This arm swings a toy crab's left claw. Distances are from its pivot post's axis, "in" toward the robot's middle; heights are above the table; all in mm.

- Post: 4.6 at its root (height 19.5), 0.6 degrees of draft, ending at 12.85 on a 6.4 washer. A leg plate turns on the same post, underside at 16.8.
- Cam lobe: 5.2 across, 0.7 off centre, from 5.5 to 8.1 in, shaft axis at 9.5.
- Claw: cross pin 2.8 × 14.4, centred 27.6 forward and 3.7 in, at 12.6; its tab is 6.7 wide. It snaps in from the front and must be able to turn down or spring out.
- Drive tyre: 14 across, axle 18.1 in at height 7, outer face 21.8 forward.
- A leg's cap, 4.7 across, swings at 7.4 out and 15.4 forward, underside at 15.7, and may sag.
- 10 N sideways on the claw's pin. 100,000 a year.

Snap, pivot and cam follower are one ABS moulding, so the claw needs no spring or separate clip.

Two prongs, 5.5 mm apart, straddle the lobe 6.35 mm from the post. The lobe's 0.7 mm throw, less 0.15 mm of play, swings the arm 5 degrees each way. A 10 N push on the claw becomes 10 × 27.6 / 6.35 = 43 N at a prong. With the lobe at its lowest, this acts 4.1 mm below the prong's root, whose section modulus is 6.5 mm³: 43 × 4.1 / 6.5 = 27 MPa, where ABS yields at about 40.

The plate is 1.5 mm thick, and 2.6 mm from the fork to the socket. The socket's inner half stays thin, because it swings over the drive tyre. A 0.6 mm recess lets the sagging leg cap pass.

The claw's weight would tip the arm on its short bearing, so a boss and a rib rise to within 0.1 mm of the leg plate and bear against it.

In the socket, a 0.9 mm tongue curls under the claw's pin and presses it up against the plate and back against two cheeks. The tongue lies below an open notch, so the mould forms it in a straight pull.

The model, in FreeCAD:

```python
"""Left claw arm."""

from math import cos, radians, sin, tan

import FreeCAD as App
import Part
from FreeCAD import Vector

SIDES = (1, -1)
WALL = 1.2
DRAFT = 0.6
LEAD_IN = 0.3
DECK_TOP = 21
DECK_T = 1.5
DECK_UNDER = DECK_TOP - DECK_T
CAM_X = 26.8
CAM_D = 5.2
LOBE_W = 2.6
COLLAR_L = 1
CAM_END = CAM_X + 2 * LOBE_W + COLLAR_L
PIVOT_X = 37.5
PIVOT_D = 4.6
PIVOT_PLAY = 0.2
PRONG_T, PRONG_INSET, PRONG_W, FORK_GAP = 1.6, 0.85, 5.4, CAM_D + 0.3
FORK_END, FORK_LEAD = 6.7, (1.2, 1.7)  # each prong's lead-in, across and along
CLAW_LEVER = PIVOT_X - CAM_X - 2 * LOBE_W + PRONG_INSET
TAIL_W = FORK_GAP + 2 * PRONG_W + 0.4
PLATE_T = 1.5
LEG_PLATE_Z, CLAW_ARM_Z, CLAW_ARM_UNDER = 16.8, 14, 12.9
SOCKET_X, SOCKET_W, SOCKET_FRONT, SOCKET_BACK = 33.8, 14.4, -29, -18.2
NOTCH_W, NOTCH_Y, TONGUE_W = 7, -25.4, 5.4
TONGUE_T, TONGUE_GRIP = 0.9, 0.15
SOCKET_CHEEK_L, SOCKET_CHEEK_H, ARM_DEEP_END = 1.8, 2.2, -22.4
CAP_RECESS_AT, CAP_RECESS_D, CAP_RECESS_DEPTH = (4.5, -16.5), 5.5, 0.6  # from the arm's pivot
CLAW_PIN_Y, CLAW_PIN_D = -27.6, 2.8
CLAW_PIN_Z = CLAW_ARM_Z - CLAW_PIN_D / 2
CLAW_TOP = CLAW_ARM_Z + PLATE_T
CLAW_RIVET_D = 1.5
SOCKET_RIVETS = [(side * 5.2, y) for side in SIDES for y in (-22.4, -26.4)]


def polar(length, angle):
    """A step in the YZ plane."""
    return Vector(0, length * cos(radians(angle)), length * sin(radians(angle)))


def block(x0, x1, y0, y1, z0, z1):
    """A box between these limits."""
    return Part.makeBox(abs(x1 - x0), abs(y1 - y0), abs(z1 - z0), Vector(min(x0, x1), min(y0, y1), min(z0, z1)))


def prism(points, way):
    """A polygon through these points, extruded along a vector."""
    return Part.Face(Part.makePolygon(points + points[:1])).extrude(way)


def bore(d, top, bottom, lead=LEAD_IN, draft=0.0):
    """The room of an upright hole, with a lead-in at its mouth."""
    depth = top - bottom
    room = Part.makeCone(d / 2 - depth * tan(radians(draft)), d / 2, depth - lead, Vector(0, 0, bottom))
    return room.fuse(Part.makeCone(d / 2, d / 2 + lead, lead, Vector(0, 0, top - lead)))


def rivet(d):
    """A mock rivet head, standing on z = 0."""
    return Part.makeSphere(d / 2, Vector(0, 0, 0), Vector(0, 0, 1), 0, 90, 360)


def slot(x, y, z, r):
    """The outline of a prong at this height, with ends of radius r."""
    c = (PRONG_W - PRONG_T) / 2
    a, b = Vector(x + r, y - c, z), Vector(x + r, y + c, z)
    d, e = Vector(x - r, y + c, z), Vector(x - r, y - c, z)
    return Part.Wire([
        Part.LineSegment(a, b).toShape(),
        Part.Arc(b, Vector(x, y + c + r, z), d).toShape(),
        Part.LineSegment(d, e).toShape(),
        Part.Arc(e, Vector(x, y - c - r, z), a).toShape(),
    ])


def fork(lever, z):
    """Two prongs that hang from this height and straddle a cam lobe, each with a lead-in."""
    across, along = FORK_LEAD
    r = PRONG_T / 2
    r_end = r - (z - FORK_END) * tan(radians(DRAFT))
    x = -lever - PRONG_T
    room = prism([
        Vector(x, -FORK_GAP / 2 - across, FORK_END),
        Vector(x, FORK_GAP / 2 + across, FORK_END),
        Vector(x, FORK_GAP / 2, FORK_END + along),
        Vector(x, -FORK_GAP / 2, FORK_END + along),
    ], Vector(2 * PRONG_T, 0, 0))
    prongs = []
    for side in SIDES:
        y = side * (FORK_GAP + PRONG_W) / 2
        prong = Part.makeLoft([slot(-lever, y, FORK_END, r_end), slot(-lever, y, z, r)], True, True)
        prongs.append(prong.cut(room))
    return prongs


def pivot_bore(top, bottom):
    """Follows the draft of the deck's post."""
    return bore(PIVOT_D + PIVOT_PLAY - 2 * (DECK_UNDER - top) * tan(radians(DRAFT)), top, bottom, draft=DRAFT)


def make_claw_arm_right():
    mid, half, r = SOCKET_X - PIVOT_X, SOCKET_W / 2, CLAW_PIN_D / 2
    tail, end, top = TAIL_W / 2, -CLAW_LEVER - PRONG_T / 2 - 0.05, LEG_PLATE_Z - 0.1

    plan = [(end, tail), (end, -tail), (-4, -tail), (-4, SOCKET_BACK), (mid - half, SOCKET_BACK), (mid - half, SOCKET_FRONT), (mid + half, SOCKET_FRONT), (mid + half, tail)]
    arm = prism([Vector(x, y, CLAW_ARM_Z) for x, y in plan], Vector(0, 0, PLATE_T))
    arm = arm.cut(block(mid - NOTCH_W / 2, mid + NOTCH_W / 2, NOTCH_Y - 2 * CLAW_PIN_D, NOTCH_Y, CLAW_ARM_Z - 1, CLAW_TOP + 1))
    # Only upright edges have their centre at half the plate's height
    half_way = CLAW_ARM_Z + PLATE_T / 2
    arm = arm.makeFillet(0.8, [e for e in arm.Edges if abs(e.CenterOfMass.z - half_way) < 0.01 and abs(e.CenterOfMass.y - SOCKET_FRONT) < 0.01])
    arm = arm.makeFillet(1, [e for e in arm.Edges if abs(e.CenterOfMass.z - half_way) < 0.01 and abs(e.CenterOfMass.x + 4) < 0.01])

    # The arm is deeper up to the socket, whose inner half stays thin and so swings clear over the drive tyre
    deep = [(end, tail), (end, -tail), (-4, -tail), (-4, ARM_DEEP_END), (mid + half, ARM_DEEP_END), (mid + half, tail)]
    arm = arm.fuse(prism([Vector(x, y, CLAW_ARM_UNDER) for x, y in deep], Vector(0, 0, CLAW_ARM_Z - CLAW_ARM_UNDER)))

    # A recess where the front leg's lower cap swings over the arm
    recess_r = CAP_RECESS_D / 2
    arm = arm.cut(Part.makeCone(recess_r - CAP_RECESS_DEPTH * tan(radians(DRAFT)), recess_r, CAP_RECESS_DEPTH, Vector(*CAP_RECESS_AT, CLAW_TOP - CAP_RECESS_DEPTH)))

    # Boss, and a rib that bears up against the leg plate, so that the claw's weight can't tip the arm
    boss = Part.makeCylinder((PIVOT_D + PIVOT_PLAY + 2) / 2, top - CLAW_TOP, Vector(0, 0, CLAW_TOP))
    rib = block(-WALL / 2, WALL / 2, 0, tail, CLAW_TOP, top)
    arm = arm.multiFuse([boss, rib] + fork(CLAW_LEVER, CLAW_ARM_UNDER)).removeSplitter()
    arm = arm.cut(block(end, CAM_END - PIVOT_X, -FORK_GAP / 2 + 0.1, FORK_GAP / 2 - 0.1, CLAW_ARM_UNDER, CLAW_ARM_Z))  # clears the cam

    # Cheeks behind the claw's pin, and the tongue whose lip presses it up against them
    cheeks = [
        block(mid + side * half, mid + side * (half - WALL), CLAW_PIN_Y + r, CLAW_PIN_Y + r + SOCKET_CHEEK_L, CLAW_ARM_Z - SOCKET_CHEEK_H, CLAW_ARM_Z)
        for side in SIDES
    ]
    x = mid - TONGUE_W / 2
    pin = Vector(x, CLAW_PIN_Y, CLAW_PIN_Z)
    inner, outer = r + 0.1, r + 0.1 + TONGUE_T
    lip, heel = pin + polar(r - TONGUE_GRIP, -135), pin + polar(outer - 0.1, -125)
    inner_start, outer_start = pin + Vector(0, inner, 0), pin + Vector(0, outer, 0)
    root = Part.makePolygon([
        inner_start,
        Vector(x, CLAW_PIN_Y + inner, CLAW_ARM_Z - 0.1),
        Vector(x, NOTCH_Y, CLAW_ARM_Z - 0.1),
        Vector(x, NOTCH_Y, CLAW_ARM_Z),
        Vector(x, NOTCH_Y + 1, CLAW_ARM_Z),
        outer_start,
    ])
    outer_arc = Part.Arc(outer_start, pin + polar(outer, -60), heel).toShape()
    tip = Part.makePolygon([heel, lip + Vector(0, -1.1, -0.7), lip])
    inner_arc = Part.Arc(lip, pin + polar(inner, -70), inner_start).toShape()
    outline = Part.Wire(root.Edges + [outer_arc] + tip.Edges + [inner_arc])
    tongue = Part.Face(outline).extrude(Vector(TONGUE_W, 0, 0))

    rivets = [rivet(CLAW_RIVET_D).translated(Vector(mid + dx, y, CLAW_TOP)) for dx, y in SOCKET_RIVETS]
    arm = arm.multiFuse(cheeks + [tongue] + rivets)
    return arm.cut(pivot_bore(top, CLAW_ARM_UNDER)).removeSplitter()


right = make_claw_arm_right()

result = right.mirror(Vector(0, 0, 0), Vector(1, 0, 0))
Part.show(result)
```
